- First stretch of the climbing track in a vibratory bowl: it takes small steel brackets off the floor's outer lane.
- Datum: bowl axis; heights above the bench; angles anticlockwise from above. Feed is clockwise.
- Wall: inside radius 197.1. Floor: ends at radius 165.24, height 279.4.
- The outer lane, banked 7° down to the wall, has its outer edge at 275.5 and is open from -10° to -20°.
- A baffle turns the heap inward as far as 135°; after it the brackets need room to slide out again.
- The main track takes over at -100°, height 299.2, same bank, climbing 55 mm a turn. It must clear a window in the wall whose top is at 299.5 at -148° and rises along the feed to 310.5 at -195°.
- Shaken ±0.41 mm at 95 Hz; part of a 5 kg heap leans on it.
- Neighbours are stainless 304.
- 120 a year.

The window decides how steep this piece is. At the main track's 55 mm a turn, a climb from -10° would have its underside at about 294 mm by -148°, below the window's top at 299.5. So this quarter turn climbs at 96 mm a turn, 24 mm in all, and the track's underside then passes the window at about 304.6 at -148° and 311.8 at -195°. The far end is the tight one: only 1.3 mm is left there. The slope is 4.4° at the wall and 5.3° at the inner edge.

It starts at -10°, 145° after the baffle, so the brackets have time to slide back to the wall. Its start lies 0.3 mm below the lane, and they step down onto it.

The strip is 31.75 mm wide. Its inner edge has to rise past the rim of the floor, and this width just lets its lower corner past.

It is 1.9 mm stainless 304, rolled on edge to a helix with the 7° bank of the lanes before and after it.

The model, in FreeCAD:

```python
"""Track pick up. The track's steeper first quarter turn. It starts late, so that parts which the baffle has turned in have slid out again.

Drawn about the bowl's axis with its start on +x and its upper outer edge there at z = 0; in the bowl that start lies at -10°, 275.2 above the bench."""

import FreeCAD as App
import Part
from FreeCAD import Vector

SHEET = 1.9
ROOT_GAP = 0.05
WALL_IN = 197.1
TRACK_R = WALL_IN - ROOT_GAP
TRACK_BANK = 7
TRACK_START = -100
PICK_UP_START = -10
PICK_UP_PITCH = 96
PICK_UP_W = 31.75  # it rises past the floor's edge


def climb(section, sweep_angle, pitch):
    """Sweeps a section in the xz plane clockwise round the axis, rising by the pitch."""
    path = Part.makeHelix(pitch, pitch * sweep_angle / 360, section.BoundBox.Center.x, 0, True)
    return Part.Wire(path.Edges).makePipeShell([section], True, True)


section = Part.makePolygon([
    Vector(0, 0, 0),
    Vector(-PICK_UP_W, 0, 0),
    Vector(-PICK_UP_W, 0, -SHEET),
    Vector(0, 0, -SHEET),
    Vector(0, 0, 0),
])
section.rotate(Vector(0, 0, 0), Vector(0, 1, 0), TRACK_BANK)
section.translate(Vector(TRACK_R, 0, 0))

strip = climb(section, PICK_UP_START - TRACK_START, PICK_UP_PITCH)

result = strip
Part.show(result)
```
